Our actuator finds its home position by running a stop on its screw gently against the motor. Please design that stop. Datum: the floor it lands on, on the screw's axis, forward positive.

The floor has a 5.5 mm hole and lies in a round opening 12.2 mm wide, which continues to +6.5 mm. The screw is 4 mm in diameter and does not turn. It has a 90 degree conical dimple, 1.5 mm deep, at +2.25 mm. Spanner flats on the screw end at +6.6 mm, and the spanner needs 2 mm of them free in front of your part.

A stalled motor pushes with up to 160 N. The stop must not creep along the screw, or home is lost. It is fitted after the screw is in the motor. 1,000 a year, clean indoor air.

Friction alone could let the stop creep, so the dimple should hold it. A cone-point M2.5 screw through one side sits in it. The cross hole is at half of the 4.5 mm length, which matches the dimple at 2.25 mm, and that length leaves 2.1 mm of the flats for the spanner.

The outside is 8.6 mm. It gives the set screw 2.25 mm of thread, five turns, and overlaps the 5.5 mm hole well: 160 N on about 29 mm² is 5.5 MPa. Aluminium is enough for that, and 6061 bar is quick to turn, drill and tap. A set screw 5 mm long reaches 5.7 mm from the axis at its edge, inside the opening's 6.1.

The bore is 4.1 mm, so the collar slides over the screw from the front. Its front end is opened to 5.4 mm for 0.5 mm.

CAD program (CadQuery, mm):

```python
"""Collar. The home stop; z = 0 meets the floor it lands on."""

import cadquery as cq

COLLAR_D = 8.6
COLLAR_L = 4.5
COLLAR_BORE, COLLAR_MOUTH, COLLAR_MOUTH_L = 4.1, 5.4, 0.5

collar = (
    cq.Workplane("XY")
    .circle(COLLAR_D / 2)
    .extrude(COLLAR_L)
    .edges("%CIRCLE")
    .chamfer(0.2)
    .faces(">Z")
    .workplane()
    .cboreHole(COLLAR_BORE, COLLAR_MOUTH, COLLAR_MOUTH_L)
)
collar = collar.cut(
    cq.Workplane("XZ")
    .center(0, COLLAR_L / 2)
    .circle(2.5 / 2)
    .extrude(-COLLAR_D / 2)
)

result = collar
```
